We need the front cross wall of a chaff cutter's housing. It ties the two side plates together and takes one bolt from each front leg.

Datum: the line joining the lower ends of the side plates' straight front edges, at mid-width.
- The side plates' inner faces are 223.9 mm apart. Their front edges run 59 mm up from the datum, to a rounded inside corner.
- The housing floor's underside crosses 60.7 mm up.
- A leg lies flat against the inner face at each side. Its M8 bolt is 84 mm from the middle and 21 mm up.

Each leg can push with 450 N when the machine rocks onto two wheels. The housing lives in damp sheds. The side plates are 3 mm mild steel, welded. Quantity: 2,000 a year.

This wall is a tie and a bolting face, so a flat plate does the job. I make it 3.04 mm mild steel S235, the side plates' stock, which welds to them without a change of settings.

It is 223.9 mm wide, to fit between the plates, and 59 mm high. That uses the whole edge for weld at each end and stops 1.7 mm short of the floor. A fold would add stiffness, but the legs need the inner face flat.

Two 9 mm holes take the M8 leg bolts. Even if one bolt carried the full 450 N, it would press on the hole with 450 / (8 × 3.04) = 18.5 MPa. The holes' centres are 21 mm from the lower edge and 28 mm from the ends, well clear of the welds.

The outline and holes are laser-cut in one pass. The plate is then MIG-welded in and powder-coated with the housing.

The part in FreeCAD (millimetres):

```python
"""Front wall. The brief's datum is at (0, 3, 0); y runs up the wall, and z inward from its outer face."""

import FreeCAD as App
import Part
from FreeCAD import Vector

PLATE = 3.04
M8_HOLE = 9
HALF = 115
INSIDE = HALF - PLATE
LEG_BOLT = (26, 24)
WALL_FOOT, WALL_TOP = 3, 62
WALL_BOLTS = [(side * (INSIDE - LEG_BOLT[0] - 2), LEG_BOLT[1]) for side in (-1, 1)]


wall = Part.makeBox(2 * INSIDE, WALL_TOP - WALL_FOOT, PLATE, Vector(-INSIDE, WALL_FOOT, 0))
holes = [Part.makeCylinder(M8_HOLE / 2, PLATE, Vector(x, y, 0)) for x, y in WALL_BOLTS]
result = wall.cut(holes)

Part.show(result)
```
